An AGV picks up low cassettes with a frame of 80 mm square steel tubes. In two places a pair of parallel tubes, with centre lines 420 mm apart, needs a cross member to join their ends: at the top of the frame, and at the tip of the toe that goes under the cassette. The outside width must stay at 500 mm there, so that it passes between the cassette's runners. At the toe a plate lies on the member, and up to 7 kN can press down on its middle. The frame is used indoors, close to the floor, and gets knocked. Ten members are wanted each year.

Both places have the same spacing and the same tube, so one piece does for both. The toe's 7 kN decides its strength.

I use 80 × 80 × 4 box section in S355. Over 420 mm the moment is 7 × 0.42 / 4 = 0.74 kN·m, and with about 28 cm³ the stress is 26 MPa. The spare strength suits a part that gets knocked.

Both ends are mitred at 45°, 500 mm over the long side and 340 over the short one. A straight cut would leave open tube ends, which need caps and collect dirt near the floor. With mitres, the corner weld closes both tubes. The cost is a saw set to an angle, which ten pieces a year easily bear.

The part in FreeCAD (millimetres):

```python
"""Loop head. Joins the two tubes' ends at the top of the frame, and at the toe's tip too."""

import math
import FreeCAD as App
import Part
from FreeCAD import Vector

TUBE = (80, 80, 4, 5)
LOOP_HALF = 250
LOOP_X = LOOP_HALF - TUBE[0] / 2
length = 2 * LOOP_X
start = 45
end = -45

wide, high, wall, radius = TUBE
reach = length / 2 + wide


def rounded_bar(w, h, r):
    bar = Part.makeBox(2 * reach, w, h, Vector(-reach, -w / 2, -h / 2))
    return bar.makeFillet(r, [e for e in bar.Edges if e.BoundBox.XLength > reach])


def mitre_point(way, mitre, y):
    return Vector(way * length / 2 + y * math.tan(math.radians(mitre)), y, -high)


tube = rounded_bar(wide, high, radius).cut(
    rounded_bar(wide - 2 * wall, high - 2 * wall, radius - wall)
)

# The mitred outline, seen along Z
outline = Part.makePolygon([
    mitre_point(-1, start, -wide),
    mitre_point(1, end, -wide),
    mitre_point(1, end, wide),
    mitre_point(-1, start, wide),
    mitre_point(-1, start, -wide),
])
tube = tube.common(Part.Face(outline).extrude(Vector(0, 0, 2 * high)))

result = tube
Part.show(result)
```
